In a bulldozer's final drive four planet gears, 144 mm over their teeth, stand 90° apart on a 120 mm radius. A plate below and a ring 140 mm above hold their pins, and four of these webs tie the two together between the gears. Seen from the drive's axis, the ring has two M16 clearance holes at 158 mm radius, 10.5° either side of the web's middle, and a 20 mm dowel hole at 136 mm. The teeth of the outer gear begin at 181 mm. A retaining plate that reaches 103 mm must pass down the centre. At peak the ring hands 58 kN m to the four webs, in oil. The yearly need is 96.

The web fills the space that the gears leave. Its flanks are arcs of 75 mm radius about the two neighbouring planets, 3 mm clear of their teeth. The inner arc at 108 mm lets the retaining plate pass, and the outer one at 176 mm clears the outer gear by 5 mm. Two radial cuts, 24° off the middle, take off the sharp tips.

Such a profile, 140 mm tall, suits flame-cutting from thick S355. The top is faced after welding, together with the other three, so that the ring lies flat. The 140 mm are the height after facing, so the web is cut from 150 mm plate. The holes are made in the same setting, to match the ring's.

The dowel carries the torque: 58/4/0.136 = 107 kN, or 340 MPa of shear if the bolts' friction is ignored. It must be a hardened one. It presses on the web with 107,000/(20 × 25) = 214 MPa. The two M16 threads are 28 mm deep.

The foot is welded to the plate below. The dowel's force bends it with 107 × 0.14 = 15 kN m. On the web's section modulus of 54,400 mm³ that is 276 MPa, and plate this thick yields at 295 MPa, so the weld must be nearly as strong as the whole section. The gears run 3 mm from the flanks and 2.5 mm above the plate, which leaves room for a 5 mm fillet at most; its 3.5 mm throat would see about 1,000 MPa. So the foot has a 45° bevel, 20 mm deep, all round, which is filled and ground flush with the flanks. The flat that is left in the middle stays unwelded, but it is at most 41 mm wide and takes under 1% off the section modulus. The bending pulls through the thickness of the web's plate and of the plate below, where common S355 can tear in layers, so the web is cut from quality Z35 to EN 10164, and the designer of the plate below is asked for the same. The model below shows the web faced and drilled, but with its bevel still open. Even with this weld little is to spare at peak, and the weld's fatigue life is still to be checked.

The part in build123d (millimetres):

```python
"""Cage web."""

from functools import cache
from math import cos, radians, sin, tan
from build123d import *

def both(v):
    return (-v, v)


PITCHES = {3: 0.5, 5: 0.8, 6: 1, 8: 1.25, 10: 1.5, 12: 1.75, 16: 2, 20: 2.5, 24: 3, 30: 3.5}  # ISO 261, coarse
MODULE = 6
SUN = 18
PLANET = 22
PLANETS = 4
ORBIT = MODULE * (SUN + PLANET) / 2
CAGE_D = 352
WEB_H = 140  # after facing; cut from 150 mm plate, S355 of quality Z35
WEB_IN = 108
WEB_CLEAR = 75
WEB_BEVEL = 20  # at 45 degrees, all round the foot; the weld fills it
WEB_BOLTS, WEB_DOWEL_R, WEB_DOWEL = (158, 10.5), 136, (20, 50)  # radius and degrees off the web's middle


def polar(r, angle, centre=(0, 0)):
    return (centre[0] + r * cos(radians(angle)), centre[1] + r * sin(radians(angle)))


def circle_of(r, count, start=0.0):
    return [polar(r, start + 360 * k / count) for k in range(count)]


def outline(*corners):
    """A polygon; a third number at a corner is its radius."""
    with BuildSketch(mode=Mode.PRIVATE) as s:
        flat = [c[:2] for c in corners]
        left = sum(a[0] * b[1] - a[1] * b[0] for a, b in zip(flat, flat[1:] + flat[:1])) > 0
        Polygon(*(flat if left else flat[::-1]), align=None)
        for c in corners:
            if len(c) > 2:
                fillet(s.vertices().sort_by_distance((*c[:2], 0))[0], c[2])
    return s.sketch


def holes(d, *points):
    with Locations(*points):
        Circle(d / 2, mode=Mode.SUBTRACT)


def turned(*corners, mode=Mode.ADD):
    """Revolves corners (radius, z) about z."""
    revolve(Plane.XZ * outline(*corners), Axis.Z, mode=mode)


def blind(d, depth, *places):
    """Holes that end in the drill's point."""
    with BuildPart(mode=Mode.PRIVATE) as tool:
        turned((0, 0), (d / 2, 0), (d / 2, -depth), (0, -depth - d / 2 * tan(radians(31))))
    with Locations(*places):
        add(tool.part, mode=Mode.SUBTRACT)


def tapped(m, depth, *places):
    """Blind threads, drilled three pitches deeper."""
    core, floor = (m - PITCHES[m]) / 2, depth + 3 * PITCHES[m]
    with BuildPart(mode=Mode.PRIVATE) as tool:
        turned((0, 0), (m / 2, 0), (m / 2, -depth), (core, -depth), (core, -floor), (0, -floor - core * tan(radians(31))))
    with Locations(*places):
        add(tool.part, mode=Mode.SUBTRACT)


PLANET_CIRCLE = circle_of(ORBIT, PLANETS)
WEB_TURNS = [360 * (k + 0.5) / PLANETS for k in range(PLANETS)]
CAGE_BOLTS, CAGE_DOWELS = [polar(WEB_BOLTS[0], a + u) for a in WEB_TURNS for u in both(WEB_BOLTS[1])], [polar(WEB_DOWEL_R, a) for a in WEB_TURNS]


@cache
def make_cage_web():
    """Stands between the first two planets; its foot is bevelled for the weld."""
    with BuildPart(mode=Mode.PRIVATE) as flank_bevel:
        turned((0, 0), (WEB_CLEAR + WEB_BEVEL, 0), (0, WEB_CLEAR + WEB_BEVEL))
    with BuildPart() as p:
        with BuildSketch():
            Circle(CAGE_D / 2)
            holes(2 * WEB_IN, (0, 0))
            holes(2 * WEB_CLEAR, *PLANET_CIRCLE)
            add(outline((0, 0), polar(300, WEB_TURNS[0] - 24), polar(300, WEB_TURNS[0] + 24)), mode=Mode.INTERSECT)
        extrude(amount=WEB_H)
        with Locations(*PLANET_CIRCLE[:2]):
            add(flank_bevel.part, mode=Mode.SUBTRACT)
        turned((0, 0), (WEB_IN + WEB_BEVEL, 0), (0, WEB_IN + WEB_BEVEL), mode=Mode.SUBTRACT)  # inner arc
        turned((CAGE_D / 2 - WEB_BEVEL, 0), (CAGE_D / 2 + WEB_BEVEL, 0), (CAGE_D / 2 + WEB_BEVEL, 2 * WEB_BEVEL), mode=Mode.SUBTRACT)  # outer arc
        tapped(16, 28, *(Pos(*c, WEB_H) for c in CAGE_BOLTS[:2]))
        blind(WEB_DOWEL[0], WEB_DOWEL[1] / 2 + 2, Pos(*CAGE_DOWELS[0], WEB_H))
    return p.part


result = make_cage_web()
```
